Seal the joint between a robot joint's cast housing and its plastic cap, to IP54. Two per robot, 600 a year. Datum: joint axis z, with x toward the housing's neck.

- The housing's edge is 4 mm wide, between radii 70 and 74. Its height sweeps in a parabola: z = 25 at x = -74, 62 at x = 0, 82 at x = 74.
- The cap's outer edge follows z = 50, 71 and 85 at the same places. The cap's side leans in by 1.5°, so this edge lies at radius 74, 73.5 and 73.1 there. The band between the two edges stays visible and should be filled flush with the housing, at radius 74.
- Behind that band runs the cap's skirt, radius 72.2 at z = 25, widening upward by 0.6°. It ends 2.0 mm above the housing's edge when the cap is screwed down.
- The cap comes off for service many times, with the gasket glued to it. Water splashes, cleaning agents, dust.

The gap changes height all the way round, so a flat gasket or cord won't follow it. This one is compression moulded in EPDM, which stands water and cleaning agents. At 40 Shore A it yields to a thin plastic cap.

It has two parts in one section. A foot 4 mm wide lies on the housing's edge under the skirt. It is moulded 2.5 mm high for a gap of 2.0, so the skirt squeezes it by 20% everywhere, although the edge climbs from 25 to 82 mm. That squeeze is the seal.

Above the foot, a band wraps the skirt and fills the visible gap out to radius 74. Over the neck it stands 0.9 mm proud of the cap, whose side leans in. It is 1.8 mm thick at the bottom and thins upward with the skirt's draft. With the foot, its height as moulded falls from 25.5 mm at the back to 3.5 over the neck, as the two edges converge.

The model, in FreeCAD:

```python
"""Large cap gasket. 40 Shore A, drawn free: a band round the cap's skirt, and a foot under it that is squeezed by 20% all round."""

import FreeCAD as App
import Part
from FreeCAD import Vector
from math import radians, tan

HOUSING_WALL = 4
DRAFT = tan(radians(0.6))
GASKET_WALL, GASKET_FOOT, GASKET_SQUEEZE = 1.8, 2, 0.5

# The joint module's axis is z, with the output at -z and the cap at +z; its neck points to +x at z = 0.
radius = 74
seam = (25, 62, 82)  # z of the gasket's lower edge at the back, the side and over the neck
rim = (50, 71, 85)  # the same of its upper edge
top = 97


def rise(heights, x):
    """Height of a seam, which sweeps up from the back of the barrel to the top of its neck."""
    back, side, front = heights
    return side + (front - back) / 2 * x / radius + ((front + back) / 2 - side) * (x / radius) ** 2


def above(heights, lift=0):
    """All that lies over a seam."""
    side, reach = heights[1] + lift, radius + 25
    ends = [Vector(x, 0, rise(heights, x) + lift) for x in (-reach, reach)]
    curve = Part.BezierCurve()
    curve.setPoles([ends[0], Vector(0, 0, 2 * side - (ends[0].z + ends[1].z) / 2), ends[1]])
    lines = Part.makePolygon([ends[1], Vector(reach, 0, top + 30), Vector(-reach, 0, top + 30), ends[0]])
    profile = Part.Face(Part.Wire([curve.toShape()] + lines.Edges))
    return profile.extrude(Vector(0, reach, 0)).fuse(profile.extrude(Vector(0, -reach, 0)))


def skirt_radius(z):
    return radius - GASKET_WALL + (z - seam[0]) * DRAFT


def cap_skirt():
    """The cap runs on down behind the gasket, and stands on the gasket's foot."""
    low, high = seam[0] - 5, rim[2] + 0.5
    skirt = Part.makeCone(skirt_radius(low), skirt_radius(high), high - low, Vector(0, 0, low))
    return skirt.rotated(Vector(0, 0, 0), Vector(0, 0, 1), 90).common(above(seam, GASKET_FOOT))


gasket = Part.makeCylinder(radius, top).cut(Part.makeCylinder(radius - HOUSING_WALL, top))
gasket = gasket.common(above(seam, -GASKET_SQUEEZE))
gasket = gasket.cut(above(rim))
gasket = gasket.cut(cap_skirt())

result = gasket
Part.show(result)
```
